At each end of a crawler's steering shaft, one part has to close the gear case, carry the shaft's bearing and hold the still half of a wet plate brake. Depths are measured inward from the part's own joint face: the case has a 96 mm bore and six M8 holes on a 118 mm circle; the 52 × 15 mm bearing lies from 3 deep to 12 outside; the squeezed plate pack ends at 16.6 and is 25.9 thick, released by 12 mm more. Its lined plates are 84 across, with six lugs 25.6 wide reaching 92 across, which must slide but not turn; a 64 mm hub turns inside them and comes to 5.5 deep, and a fork shoe, 92 across its 21 mm wide ears, comes to 47.7 on the line of two opposite bolts. The brake gives 105 N m under 2.1 kN, the bearing up to 7.3 kN, in oil; 400 a year.

Bearing, plates and case bore must share one axis, so I cast a single piece in grey iron and turn all its seats in one chucking.

A 95.95 mm spigot centres it in the case. The bearing pocket is 52.01 mm, a sliding fit for a ring that stands still, and 0.2 mm deeper than the bearing, so the cover doesn't squeeze it. Over the pocket the cover domes to 20 mm, leaving 6.3 mm of iron at its thinnest.

Inward the spigot becomes a basket, 93 mm outside and 85 inside, with six slots 26 mm wide for the plates' lugs. Two of them lie on the bolt line and let the fork shoe's ears in. The fingers between the slots are 20 mm wide and 4 thick. Each takes 105 N m / 6 / 42.3 mm = 414 N about 13 mm from its root. The slots' walls are parallel, so this force stands 30° off the finger's width: 358 N bend it sideways, 358 × 13 / 310 mm³ = 15 MPa, and 207 N bend it outward across its thin, curved section, 207 × 13 / 42 mm³ = 64 MPa. Its inner corner sees both, 79 MPa, which grey iron of 200 MPa tensile strength bears 2.5 times.

The pack presses on a shoulder at 16.6 mm, and a 66 mm bore behind it clears the hub. The flange is 9 mm thick, with a lobe at each bolt.

The part in CadQuery (millimetres):

```python
"""Brake cover. Its joint face lies on z = 0, and z points out of the case, so depths are negative.

STEER_FACE, STEER_BEARING_Z, BRAKE_FACE, PACK_Z and PACK_END are measured from the middle of the gearbox.
"""

import math
import cadquery as cq


def polar(radius, angle, centre=(0, 0)):
    return centre[0] + radius * math.cos(math.radians(angle)), centre[1] + radius * math.sin(math.radians(angle))


def ring(radius, count, start=0, centre=(0, 0)):
    return [polar(radius, start + 360 * k / count, centre) for k in range(count)]


def turned(points):
    """A solid of revolution about z from (diameter, z) points, z rising."""
    outline = [(0, points[0][1]), *[(d / 2, z) for d, z in points], (0, points[-1][1])]
    return cq.Workplane("XZ").polyline(outline).close().revolve(360, (0, 0), (0, 1))


DRAFT = 1.5
CLEAR = {8: 9}  # clearance holes for screws
SPOT_FACE, SPOT_DEPTH = {8: 16}, 0.5  # the seat of a bolt's head on a casting
BEARING = {6205: (25, 52, 15)}
RING_SLIP = 0.01  # a bearing's seat that stands still is so much over the ring's size (H7), so that the ring can float
SEAT_6205 = BEARING[6205][1] + RING_SLIP
LEAD = 0.5  # lead-in chamfers of the bore
STEER_FACE = 130
STEER_BEARING_Z = 127
STEER_STROKE = 12
LININGS, LINING, STEEL_PLATE = 9, 1.8, 1.21
BRAKE_D = 84
BRAKE_HUB_D = 64
BRAKE_FACE = 75.5
PACK_Z = BRAKE_FACE + STEER_STROKE
PACK_END = PACK_Z + LININGS * LINING + (LININGS - 1) * STEEL_PLATE
BRAKE_LUGS = 6
BASKET_D, BASKET_SLOT = 93, 26  # the slots hold the lined plates, and two of them let the fork's shoe in
COVER = 9
BRAKE_BORE = 96
BRAKE_COVER_R = 69
BRAKE_BOLTS = ring(59, 6, 0)
LOBE = 10

RING_RELIEF = (42, 1.5)  # clears the bearings' inner rings
RING_FLOAT = (53, 0.4)  # keeps the covers from squeezing the bearings
BASKET_Z, PACK_SEAT, CUP_Z = (z - STEER_FACE for z in (BRAKE_FACE - 1, PACK_END, STEER_BEARING_Z - 0.5))
CUP_FLOOR = STEER_BEARING_Z + BEARING[6205][2] + RING_FLOAT[1] / 2 - STEER_FACE
BRAKE_DOME = COVER + 11


def drafted_disc(centre, r):
    """A disc of the flange, of radius r at the outer skin and narrower at the joint face."""
    foot = r - COVER * math.tan(math.radians(DRAFT))
    return cq.Workplane(obj=cq.Solid.makeCone(foot, r, COVER, cq.Vector(*centre, 0)))


def brake_flange():
    """A disc with a lobe round each bolt."""
    flange = drafted_disc((0, 0), BRAKE_COVER_R - LOBE)
    for p in BRAKE_BOLTS:
        flange = flange.union(drafted_disc(p, LOBE))
    return flange


# spigot and dome
body = turned([
    (BASKET_D - 1, BASKET_Z),
    (BASKET_D, BASKET_Z + 0.5),
    (BASKET_D, PACK_SEAT + 1),
    (BRAKE_BORE - 0.05, PACK_SEAT + 3),
    (BRAKE_BORE - 0.05, 0),
    (98, COVER),
    (88, COVER + 4),
    (68, COVER + 5),
    (60, BRAKE_DOME),
])

bore = turned([
    (BRAKE_D + 1 + 2 * LEAD, BASKET_Z),
    (BRAKE_D + 1, BASKET_Z + LEAD),
    (BRAKE_D + 1, PACK_SEAT),
    (BRAKE_HUB_D + 2 + 2 * LEAD, PACK_SEAT),
    (BRAKE_HUB_D + 2, PACK_SEAT + LEAD),
    (BRAKE_HUB_D + 2, CUP_Z),
    (SEAT_6205 + 2 * LEAD, CUP_Z),
    (SEAT_6205, CUP_Z + LEAD),
    (SEAT_6205, CUP_FLOOR),
    (RING_RELIEF[0], CUP_FLOOR),
    (RING_RELIEF[0], CUP_FLOOR + RING_RELIEF[1]),
])

cover = brake_flange().union(body).cut(bore)

# bolt holes, each with a spot face in the cast skin
cover = (
    cover.copyWorkplane(cq.Workplane("XY", origin=(0, 0, COVER)))
    .pushPoints(BRAKE_BOLTS)
    .cboreHole(CLEAR[8], SPOT_FACE[8], SPOT_DEPTH)
)

# basket slots
cover = (
    cover.copyWorkplane(cq.Workplane("XY", origin=(0, 0, BASKET_Z)))
    .polarArray(BRAKE_D / 2, 0, 360, BRAKE_LUGS)
    .rect(16, BASKET_SLOT)
    .cutBlind(PACK_SEAT - BASKET_Z)
)

result = cover
```
